When a 400 kg barn robot tilts back at the foot of a ramp, a roller behind its wheels lands on the floor, and this part is the roller's fixed shaft. Two 6 mm steel cheeks hold it in 12.3 mm holes, with their outer faces 60 mm to each side of the middle. Between them turns a plain acetal roller, 106 mm long with a 12.3 mm bore. At worst the roller carries 1,750 N, spread along its length; it turns rarely and slowly. Slurry and straw reach everything, and a fitter must be able to draw the shaft out sideways with hand tools. 200 a year.

Bright 304 bar of 12 mm already has the size and finish of a shaft, so the lathe only cuts the length, the chamfers and two grooves. It needs no coating that the roller could wear off.

Taken as a beam between the cheeks' middles, 114 mm apart, with the load spread over 106 mm, it bends with 875 x (57 - 26.5) = 26.7 N m. The section modulus is 170 mm³, so the stress is 157 MPa, below the 210 MPa yield of soft 304.

A circlip outside each cheek keeps it in place, and taking off one frees it. The grooves are 11.5 mm across and 1.1 mm wide, and start 0.3 mm outside the cheeks, which leaves a little end play. The pin is 130 mm long, so 3.6 mm stand beyond each groove and back up the clip. The 1 mm chamfers help it through roller and cheeks.

CAD program (build123d, mm):

```python
"""Tip pin."""

from build123d import *

TUBE = 40
STUB_X = 80
TIP_PIN_D = 12
CHEEK_X = STUB_X - TUBE / 2
TIP_PIN_OUT = [(TIP_PIN_D, -CHEEK_X - 5, 1), (TIP_PIN_D, CHEEK_X + 5, 1)]
TIP_PIN_GROOVES = [(11.5, -CHEEK_X - 1.4, 1.1), (11.5, CHEEK_X + 0.3, 1.1)]  # DIN 471


def half_section(outside, inside=None):
    """Corners (radius, height) of a turned outline, with its chamfers."""
    rows = outside + (inside or [(0, outside[0][1]), (0, outside[-1][1])])[::-1]
    points, out = [Vector(row[0] / 2, row[1]) for row in rows], []
    for k, (row, here) in enumerate(zip(rows, points)):
        beside = (points[k - 1], points[(k + 1) % len(points)])
        out += [here + (p - here).normalized() * row[2] for p in beside] if len(row) > 2 else [here]
    return [(p.X, p.Y) for p in out]


def section(outside, inside=None):
    with BuildSketch(Plane.XZ) as sketch:
        Polygon(*half_section(outside, inside), align=None)
    return sketch.sketch


def groove_section(root_d, low, width):
    return section([(root_d + 20, low), (root_d + 20, low + width)], [(root_d, low), (root_d, low + width)])


with BuildPart() as pin:
    revolve(section(TIP_PIN_OUT), Axis.Z)
    for groove in TIP_PIN_GROOVES:
        revolve(groove_section(*groove), Axis.Z, mode=Mode.SUBTRACT)

result = pin.part
```
